This part holds the front roller of a floor robot and swivels without end in a round well. Heights are from the floor, and the swivel axis is the datum.

- Well: 46.8 mm across at its mouth, 10 mm up; 46.3 mm at its roof, 32.5 mm up.
- Steel stem on the axis: 4 mm, knurled, reaching down from 31.5 to 24.5 mm. Its collar, above 31.5 mm, takes the weight.
- Roller: barrel-shaped, 25 mm across and 23 mm wide, its axis 12.5 mm up. It must trail the swivel as far as the well allows.
- Roller axle: steel, 2.94 x 32 mm, knurled to 3.06 mm over the last 3.3 mm.
- Keep 5 mm above the floor.
- Load: 35 N, when the robot is set down on its nose.
- Hair, grit and damp. 100,000 a year.

The more trail, the more surely the roller follows. The turret's radius is 22.6 mm, which leaves 0.6 mm to the well at the top. With 0.7 mm round the roller, the axle can sit 9.4 mm behind the swivel. There the roller's pocket just breaks through the outer wall, so I leave the wall open behind the roller.

Both steel parts are pressed in, so I mould the turret in acetal, which takes press fits without cracking and does not mind damp. The stem's bore is 3.92 mm in a boss of 8.6 mm. At 35 N the trail bends the stem in its seat with 6 x 35 x 9.4 / (4 x 7²) = 10 MPa, which acetal carries. The boss starts 18 mm up, where its foot ends inside the wall round the roller. Started at 19 mm, its front edge would overhang that wall by 0.4 mm, an undercut that would catch the mould's core.

The axle passes a 3.4 mm bore in the outer wall and bites in a 3.0 mm one. The shell is 1.8 mm thick and open at the top. Its underside is 5.5 mm up and slopes upward ahead of the roller and at both sides, to ride over edges.

The part in build123d (millimetres):

```python
"""Caster turret."""

import math
from build123d import *

DRAFT = 0.6
THIN = 1.8
AXLE_D = 3
TRAIL, CASTER_R, CASTER_W, TURRET_R, TURRET_FOOT = 9.4, 12.5, 23, 22.6, 5.5
STEM_D = 4
STEM_FOOT = 24.5
STEM_COLLAR = 31.5


def rect(x0, x1, y0, y1, r=0, grow=0):
    with BuildSketch() as outline:
        with Locations(((x0 + x1) / 2, (y0 + y1) / 2)):
            size = abs(x1 - x0) + 2 * grow, abs(y1 - y0) + 2 * grow
            RectangleRounded(*size, r + grow) if r else Rectangle(*size)
    return outline.sketch


def discs(d, *points):
    with BuildSketch() as outline:
        with Locations(*(points or [(0, 0)])):
            Circle(d / 2)
    return outline.sketch


def poly(*points, r=0, grow=0):
    clockwise = sum((b[0] - a[0]) * (b[1] + a[1]) for a, b in zip(points, points[1:] + points[:1])) > 0
    with BuildSketch() as outline:
        Polygon(*(points[::-1] if clockwise else points), align=None)
        if grow:
            offset(amount=grow, kind=Kind.INTERSECTION)
        if r:
            fillet(outline.vertices(), r)
    return outline.sketch


def prism(sketch, z0, z1, draft=DRAFT, on=Plane.XY):
    """The sketch extruded from z0 to z1, narrowing toward z1 by the draft."""
    base, way, solids = on.offset(z0), on.z_dir * math.copysign(1, z1 - z0), []
    for face in sketch.faces():
        solid = Solid.extrude(base * face, way * abs(z1 - z0))
        walls = [f for f in solid.faces() if abs(f.normal_at().dot(way)) < 0.5]
        solids.append(solid.draft(walls, Plane(base.origin, z_dir=way), draft) if draft else solid)
    return Part(solids)


def spun(profile, at=(0, 0), arc=360, start=0):
    """A profile of (radius, z) revolved about an upright axis."""
    solid = Solid.revolve(Plane.XZ * profile.face(), arc, Axis.Z)
    return Part([Pos(*at) * Rot(0, 0, start) * solid])


def pad(sketch, z0, z1, draft=DRAFT, on=Plane.XY):
    add(prism(sketch, z0, z1, draft, on))


def pocket(sketch, mouth, floor, draft=DRAFT, on=Plane.XY):
    cut(prism(sketch, mouth, floor, draft, on))


def cut(*tools):
    add([solid for tool in tools for solid in tool.solids()], mode=Mode.SUBTRACT)


def holes(d, points, z0, z1, on=Plane.XY):
    pocket(discs(d, *points), z0, z1, 0, on)


def sided(shape):
    """A shape of the right side, and its mirror image."""
    return [shape, shape.mirror(Plane.YZ)]


ALONG_X = Plane.YZ  # sketches of (y, z), extruded along x


def barrel(grow=0):
    """The caster roller's outline, about z."""
    half, bulge = CASTER_W / 2, 21
    return spun(discs(2 * (bulge + grow), (CASTER_R - bulge, 0)) & rect(0, 30, -half - grow, half + grow))


def turret_pocket(grow):
    """The room for the roller, open downward."""
    half, bulge = CASTER_W / 2 + grow, 21
    lens = discs(2 * (bulge + grow), (0, TRAIL + CASTER_R - bulge)) & discs(2 * (bulge + grow), (0, TRAIL - CASTER_R + bulge)) & rect(-half, half, -30, 30)
    dome = (Pos(0, TRAIL, CASTER_R) * Rot(0, 90, 0) * barrel(grow)) & prism(rect(-30, 30, -30, 30), CASTER_R, 40, 0)
    return (dome + prism(lens, CASTER_R, 0, -1)) & prism(rect(-half - 0.2, half + 0.2, -40, 40), -1, 40, 1)


def turret_body(inset):
    dome = spun(poly((0, TURRET_FOOT + inset), (16.3, TURRET_FOOT + inset), (22, 8.5 + inset), (34, 12.5 + inset), (34, 40), (0, 40)), (0, TRAIL))
    return prism(discs(2 * (TURRET_R - inset)), STEM_COLLAR - 3 + inset, 0) & dome


top = STEM_COLLAR - 3
with BuildPart() as turret:
    add(turret_body(0))
    cut(turret_body(THIN))
    add(turret_pocket(2.3) & turret_body(THIN / 2))
    add(prism(rect(-15.5, 15.5, TRAIL - 2.9, TRAIL + 2.9), TURRET_FOOT + 1, CASTER_R + 3.2))  # bearings of the axle
    pad(discs(8.6), 18, STEM_COLLAR)  # the stem's boss; its foot ends inside the wall round the roller, which leaves no undercut
    cut(turret_pocket(0.7), prism(rect(-12.45, 12.45, 16, 30), TURRET_FOOT, 18.2, 1))
    pocket(rect(-14.6, 14.6, TRAIL - 1.4, TRAIL + 1.4), TURRET_FOOT, CASTER_R - 3.2, 1)
    holes(STEM_D - 0.08, [(0, 0)], STEM_COLLAR, STEM_FOOT - 0.2)
    holes(AXLE_D, [(TRAIL, CASTER_R)], -16, 16, ALONG_X)
    cut(*sided(prism(discs(3.4, (TRAIL, CASTER_R)), 16, 25, 0, ALONG_X)))

result = turret.part
```
